- Function: hangs a lifting screw from the top of a stacker's mast, and joins its gearbox to its brake.
- Pull on the screw: 15.8 kN rated, 26 kN at the drive's peak.
- Datum: the gearbox's flange face, on the screw's axis.
- Above: flange 270 in diameter, spigot 130 x 4, four M12 screws on a 230 circle at 45°.
- Below, at 100 mm: a brake 140 in diameter, pilot 72 x 3, six M8 screws on a 116 circle.
- Screw: 40 mm journal down to a shoulder at 83 mm, then a 50 mm land with a 4 mm lead-in. It runs in two 32008 bearings (40 x 68 x 19) and a 50 x 72 x 8 seal. A lock nut on the upper bearing must be reached with a hook spanner before the gearbox goes on.
- Support: two 40 mm steel pins on a cross axis 27 mm down, carried 185 mm from the screw's axis. Each is 40.04 mm where it is pressed in, and has a 50 mm collar with a 2 mm radius at its root.
- 150 a year, in warehouse air.

A wide flange on a narrow boss would waste much of a solid billet, so I sand-cast the housing in ductile iron round a core, then turn, mill and grind it. The disc is 270 across and the boss about 140, both with draft from the top face down.

The upper bearing carries the pull. Its cup rests on a ledge between the 68 seat and a 61 bore: 26 kN on 709 mm² is 37 MPa. That seat ends 20 mm down, so the bearing's top lies 1 mm below the face and the lock nut stands free for its spanner.

From below, the lower bearing's seat ends 36 mm in. The 72 bore beneath it is 12 deep and holds both the seal, clear of the screw's lead-in, and the brake's pilot.

Flats 120 mm from the axis take the pins. At peak each carries 13 kN, 65 mm outside its flat, so the pins are pressed 50 mm deep.

CAD program (CadQuery, mm):

```python
"""Thrust housing."""

import cadquery as cq

CUP_PRESS = 0.035
HEAD_Z = 2015
TRUNNION_Z = 1988
TRUNNION_D = 40
TRUNNION_DEPTH = 50
TRUNNION_MOUTH = 2.5
HOUSING_D, HOUSING_DISC, HOUSING_FLAT, BOSS_D, HOUSING_H = 270, 55, 120, 140, 100
BRAKE_GRIP = 58
SEAL_D = 72
SEAL_SEAT = 12
THRUST_D = 68
UPPER_SEAT, LOWER_SEAT, HOUSING_BORE, SPIGOT_D = 20, 36, 61, 130  # the lock nut stands free for a hook spanner, and the seal runs below the screw's chamfer
PITCH = {3: 0.5, 4: 0.7, 5: 0.8, 6: 1, 8: 1.25, 10: 1.5, 12: 1.75, 16: 2}
GEARBOX_GRIP = 15
GEARBOX_SCREW_D, GEARBOX_SCREW_LENGTH = 12, 35
BRAKE_SCREW_D, BRAKE_SCREW_LENGTH = 8, 70


def housing_outside():
    """As cast, with draft from the top face down."""
    r, boss = HOUSING_D / 2, BOSS_D / 2
    return [(r, 0), (r - 1, -38), (r - 15, -HOUSING_DISC), (boss + 1, -HOUSING_DISC), (boss, -HOUSING_H)]


def housing_seats():
    """The bore from the top, and from below: spigot recess, lead-ins, the seal's seat and the two bearing seats."""
    seat, seal, bore, ledge = (THRUST_D - CUP_PRESS) / 2, SEAL_D / 2, HOUSING_BORE / 2, SEAL_SEAT - HOUSING_H
    upper = [(SPIGOT_D / 2, 0), (SPIGOT_D / 2, -5), (seat + 1, -5), (seat, -6), (seat, -UPPER_SEAT), (bore, -UPPER_SEAT)]
    lower = [(seal + 0.5, -HOUSING_H), (seal, 1 - HOUSING_H), (seal, ledge), (seat + 0.5, ledge), (seat, ledge + 1), (seat, LOWER_SEAT - HOUSING_H), (bore, LOWER_SEAT - HOUSING_H)]
    return upper, lower


upper, lower = housing_seats()
body = (
    cq.Workplane("XZ")
    .polyline([*housing_outside(), *lower, *reversed(upper)])
    .close()
    .revolve(360, (0, 0), (0, 1))
)

# Rim and underside of the disc, then the root of the boss
body = body.edges("%CIRCLE").filter(lambda e: e.radius() > 100 and e.Center().z < -1).fillet(6)
body = body.edges("%CIRCLE").filter(lambda e: BOSS_D / 2 + 0.5 < e.radius() < BOSS_D / 2 + 1.5).fillet(12)

# Side flats
body = body.intersect(cq.Workplane("XY").box(2 * HOUSING_FLAT, 2 * HOUSING_D, 4 * HOUSING_H))

# Trunnion holes with a tapered mouth
trunnion = (
    cq.Workplane("XY", origin=(0, 0, TRUNNION_Z - HEAD_Z))
    .polyline([
        (HOUSING_FLAT, 0),
        (HOUSING_FLAT, TRUNNION_D / 2 + TRUNNION_MOUTH),
        (HOUSING_FLAT - TRUNNION_MOUTH, TRUNNION_D / 2),
        (HOUSING_FLAT - TRUNNION_DEPTH - 1, TRUNNION_D / 2),
        (HOUSING_FLAT - TRUNNION_DEPTH - 1, 0),
    ])
    .close()
    .revolve(360, (0, 0), (1, 0))
)
body = body.cut(trunnion).cut(trunnion.rotate((0, 0, 0), (0, 0, 1), 180))

# Gearbox screw holes, from the top
gearbox_holes = cq.Workplane("XY").polarArray(230 / 2, 45, 360, 4)
for d, depth in [
    (GEARBOX_SCREW_D, GEARBOX_SCREW_LENGTH + 3),
    (GEARBOX_SCREW_D - PITCH[GEARBOX_SCREW_D], GEARBOX_SCREW_LENGTH + 9),
]:
    body = body.cut(gearbox_holes.circle(d / 2).extrude(GEARBOX_GRIP - depth, combine=False))

# Brake screw holes, from below
brake_holes = cq.Workplane("XY", origin=(0, 0, -HOUSING_H)).polarArray(116 / 2, 0, 360, 6)
for d, depth in [
    (BRAKE_SCREW_D, BRAKE_SCREW_LENGTH + 2 * PITCH[BRAKE_SCREW_D]),
    (BRAKE_SCREW_D - PITCH[BRAKE_SCREW_D], BRAKE_SCREW_LENGTH + 5 * PITCH[BRAKE_SCREW_D]),
]:
    body = body.cut(brake_holes.circle(d / 2).extrude(depth - BRAKE_GRIP, combine=False))

result = body
```
